- Clear cover for three white LEDs in the nose of a toy quadcopter that bumps into things outdoors.
- Datum: middle of the nose opening; heights from the shelf inside, depths back from the nose's outer face.
- The opening is 14.25 mm wide at its sill, 1.0 mm above the shelf, and 14.4 mm at its open top.
- The upper shell closes it at height 5.2 mm.
- Inside, a slot runs from depth 1.25 to 2.45 mm; the blocks behind it begin 7.3 mm either side of the middle.
- The LED board's face is at depth 3.7 mm.
- Goes in from above before the upper shell closes; no tools.
- 200,000 a year.

The slot and the upper shell can hold the window without glue or screws, so it becomes a flanged plug that drops in. I choose clear polycarbonate because the nose takes the knocks, and mould it in a polished tool.

The flange is 16.6 × 5.1 × 1.0 mm. It overlaps the blocks behind it by 1 mm on each side. The front part is 14 mm wide with 1° of draft, fills the opening from the sill to 0.1 mm under the upper shell, which keeps the window down, and stands about 0.6 mm proud of the nose.

Solid, that front part would be almost 3 mm thick and would sink in the middle, just where the light passes. A pocket from behind leaves 1.1 mm at the front.

The part in CadQuery (millimetres):

```python
"""Light window. Origin on the front face of its flange, in the middle and level with the shelf; y points down, z forward.
In the nose, that face is at depth 1.33 mm."""

import cadquery as cq

WALL, THIN = 1.1, 1.0  # walls round the pocket; flange's thickness and sill's height
RIM_NOSE = 35.5
LAMP_FLOOR = 30.3
WINDOW_HALF, WINDOW_FLANGE, WINDOW_PROUD = 7, 1.3, 0.6


def rectangle(x0, x1, y0, y1, radius):
    return (
        cq.Sketch()
        .push([((x0 + x1) / 2, (y0 + y1) / 2)])
        .rect(x1 - x0, y1 - y0)
        .reset()
        .vertices()
        .fillet(radius)
    )


h = RIM_NOSE - LAMP_FLOOR - 0.1

flange = (
    cq.Workplane("XY", origin=(0, 0, -THIN))
    .placeSketch(rectangle(-WINDOW_HALF - WINDOW_FLANGE, WINDOW_HALF + WINDOW_FLANGE, -h, 0, 0.4))
    .extrude(THIN)
)
pane = (
    cq.Workplane("XY")
    .placeSketch(rectangle(-WINDOW_HALF, WINDOW_HALF, -h, -THIN - 0.05, 0.4))
    .extrude(WINDOW_PROUD + 1.3, taper=1)
)
pocket = (
    cq.Workplane("XY", origin=(0, 0, -THIN))
    .placeSketch(rectangle(WALL - WINDOW_HALF, WINDOW_HALF - WALL, WALL - h, -THIN - WALL - 0.05, 0.3))
    .extrude(THIN + WINDOW_PROUD + 0.2, taper=1)
)

result = flange.union(pane).cut(pocket)
```
